The 4 mm aluminium side wall of a robot's hull carries a chain tensioner that hangs well inside it. The wall needs backing there, on the outside.

y is measured rearward from the middle axle, z up from the ground under the wheels. The underside of the hull's floor is at z 70.

- The tensioner slides in a slot at y 70, 12 wide, from z 91.5 to 138.5, with 3 mm corners. It needs wall and backing to be 12 thick together.
- Chain load: 1.3 kN downward, 34 inside the wall's inner face, so 44 N m.
- A bearing pad on the middle axle ends at y 40.
- The wall's bend to the floor ends at z 79. The skirt of the upper box begins at z 194.

The wall can be welded and is painted afterwards. Make 50 a year.

The 12 mm grip fixes the thickness at 8 mm. 5052 sheet welds to the wall and is painted with it.

I make the plate 44 wide, centred on the slot, which leaves 8 mm to the bearing pad for the weld. In height it uses the flat wall there is: from z 80, just above the floor bend, to z 186, 8 mm below the box's skirt.

Beside the slot 32 mm of width remains. If half the 44 N m goes up and half down, the plate alone sees 22 N m on 32 × 8² / 6 = 341 mm³, or 64 MPa. A strip of the 4 mm wall as wide would see 258 MPa, which is past its yield.

The slot is cut to the wall's own outline, so the tensioner slides through both. The outer corners have an 8 mm radius, so the weld runs round without a sharp start.

CAD program (build123d, mm):

```python
"""Wall doubler, drawn lying flat: x is the hull's y, y is the hull's z, and the thickness runs along z."""

from functools import cache
from build123d import *

CHAIN_PITCH = 12.7
AXLE_PITCH = 26 * CHAIN_PITCH
CHAIN_IN = 130
CHAIN_OUT = 150
IDLER_BEHIND = 70
TENSIONERS = {"front": (CHAIN_OUT, IDLER_BEHIND - AXLE_PITCH), "rear": (CHAIN_IN, IDLER_BEHIND)}
TENSIONER_Z, TENSIONER_LIFT, TENSIONER_SLOT = 99, 32, 12  # the whole lift takes up one pitch of chain
DOUBLER, DOUBLER_T = (44, 80, 186), {"front": 0, "rear": 8}  # width, from, to; it backs the wall at the rear tensioner


def outline(*corners, broken=False):
    """A polygon; a third number at a corner is its radius, or its chamfer if broken."""
    spots = [c[:2] for c in corners]
    if sum(a[0] * b[1] - a[1] * b[0] for a, b in zip(spots, spots[1:] + spots[:1])) < 0:
        spots.reverse()
    with BuildSketch() as shape:
        Polygon(*spots, align=None)
        for x, y, size in [c for c in corners if len(c) > 2]:
            (chamfer if broken else fillet)(shape.vertices().sort_by_distance((x, y, 0))[0], size)
    return shape.sketch


def rounded(xs, ys, r):
    return outline((xs[0], ys[0], r), (xs[1], ys[0], r), (xs[1], ys[1], r), (xs[0], ys[1], r))


def tensioner_slot(y):
    half, end = TENSIONER_SLOT / 2, TENSIONER_SLOT / 2 + 1.5
    return rounded((y - half, y + half), (TENSIONER_Z - end, TENSIONER_Z + TENSIONER_LIFT + end), 3)


@cache
def make_wall_doubler():
    (wide, low, high), y = DOUBLER, TENSIONERS["rear"][1]
    with BuildPart() as doubler:
        with BuildSketch():
            add(rounded((y - wide / 2, y + wide / 2), (low, high), 8))
            add(tensioner_slot(y), mode=Mode.SUBTRACT)
        extrude(amount=DOUBLER_T["rear"])
    return doubler.part


result = make_wall_doubler()
```
